- A soft cover under the steel tongue of a foot support, where staff put a hand while turning the foot.
- Datum: the foot's swivel axis, on the tongue's flat underside. Lengths run toward the toes.
- Tongue: 50 mm wide up to 63 mm, then widening to 96 mm at 94 mm.
- At the datum sits the swivel's washer face, 18 mm across, with a screw that a driver must reach.
- A clamp knob 38 mm across is centred 108 mm from the datum. It swings 20 degrees to each side about the datum, and its rim starts 2 mm below the tongue.
- Load: hand pressure only. Wiped with disinfectant.
- 300 a year.

The swinging knob decides the outline. A piece of leather 60 mm wide, from 24 to 84 mm along the tongue, fills the space between swivel and knob. Its corners have a 10 mm radius. With square corners the knob would strike them at the ends of its swing; with the rounds it passes with about 2.3 mm to spare. Leather cut and glued by hand can easily lie 1 mm off, so the pad needs that room: if it ended at 86 mm, only about 0.4 mm would be left, and the knob might rub the pad and lift its edge.

The pad is 10 mm wider than the narrow part of the tongue, so it covers the steel edges a hand would close round there. From about 70 mm on the tongue is wider than the pad and its edges stay bare, so they must be well rounded off. The gap at the swivel leaves room for a driver.

At 6 mm thick it feels soft and still stands lower than the knob. It is flat, so it is only cut from sheet, painted at the edges and glued on. Raw cut edges would soak up disinfectant, so they are sealed with edge paint before the pad is glued.

The model, in build123d:

```python
"""Heel pad.

The origin is the middle of the free lower face, 54 mm from the swivel's axis and 6 mm below the tongue.
x runs across the tongue, y toward the toes and z up to the glued face.
The cut edges are sealed with edge paint before gluing.
"""

from build123d import *

TONGUE_W = 50
HEEL_PAD_W, HEEL_PAD_T = (24, 84), 6  # its toe end stays 2.3 clear of the swinging knob


def folded(flat, t, *runs):
    """A flat blank of thickness t. This pad has no runs of bends, so its outline is only extruded."""
    reach = 2000

    def between(faces, a, b):
        window = Face.make_rect(b - a, reach, Plane(((a + b) / 2, 0, 0)))
        return [piece for face in faces for piece in (face.intersect(window) or Compound([])).faces()]

    base, solids = flat.faces(), []
    for fold, heading in runs:
        place = Rot(0, 0, heading)
        faces = [place.inverse() * face for face in base]
        base = [place * face for face in between(faces, -reach, fold.bends[0][0])]
        for (start, allowance, angle, r, _), stop in zip(fold.bends, [b[0] for b in fold.bends[1:]] + [reach]):
            centre = (start, 0, t + r if angle > 0 else -r)
            for box in (face.bounding_box() for face in between(faces, start + 0.01, start + allowance - 0.01)):
                section = Face.make_rect(box.size.Y, t, Plane((start, box.center().Y, t / 2), x_dir=(0, 1, 0), z_dir=(1, 0, 0)))
                solids.append(place * Solid.revolve(section, abs(angle), Axis(centre, (0, -angle, 0))))
            place = place * Pos(centre) * Rot(0, -angle, 0) * Pos(-start - allowance, 0, -centre[2])
            solids += [place * Solid.extrude(face, (0, 0, t)) for face in between(faces, start + allowance, stop)]
    first, *rest = [Solid.extrude(face, (0, 0, t)) for face in base] + solids
    return first.fuse(*rest, tol=1e-4).clean() if rest else first


def flat_heel_pad():
    with BuildSketch() as flat:
        RectangleRounded(TONGUE_W + 10, HEEL_PAD_W[1] - HEEL_PAD_W[0], 10)
    return flat.sketch, HEEL_PAD_T


blank = flat_heel_pad()

with BuildPart() as piece:
    add(folded(*blank))

result = piece.part
```
